Between two links of a robot's wrist an open gap of 1.7 mm runs round the joint, and a loose ring is to fill it against dust and fingertips; 60 a year. Inside, the gap is bounded by a turning collar 69 mm in diameter, outside the housing measures 76 mm and the rubber band round the next link's end 74 mm, and one face of the gap turns against the other at up to 180° a second. The joint's own bearing takes every load, and the ring can't be reached for greasing.

With no load to carry, the ring only has to slide dry and stay put. Acetal does both: it runs on metal without grease and keeps its size in damp air. At 180° a second the rim moves at about 0.12 m/s, which is slow for this plastic.

The ring is 1.5 mm thick in a gap of 1.7, so 0.2 mm of play keeps it from being clamped and adding friction to the joint. Its bore is 69.3 mm, 0.3 more than the collar that centres it. The outside is 75 mm, which leaves it half a millimetre inside the housing's edge. On the other side it stands half a millimetre proud of the band, and a sleeve or a fingernail that slides toward the housing can catch on that edge. An outside of 74 mm would bring the ring level with the band and still cover the gap.

A flat ring like this is cut from 1.5 mm sheet by laser, with no other step. It needs no fastening, as the collar and the two faces hold it captive.

CAD program (CadQuery, mm):

```python
"""Small slide ring."""

import cadquery as cq

SLIDE_RING_T = 1.5
SMALL_SOCKET_BORE = 64
SMALL_D = 76

result = (
    cq.Workplane("XY")
    .circle((SMALL_D - 1) / 2)
    .circle((SMALL_SOCKET_BORE + 5.3) / 2)
    .extrude(SLIDE_RING_T)
)
```
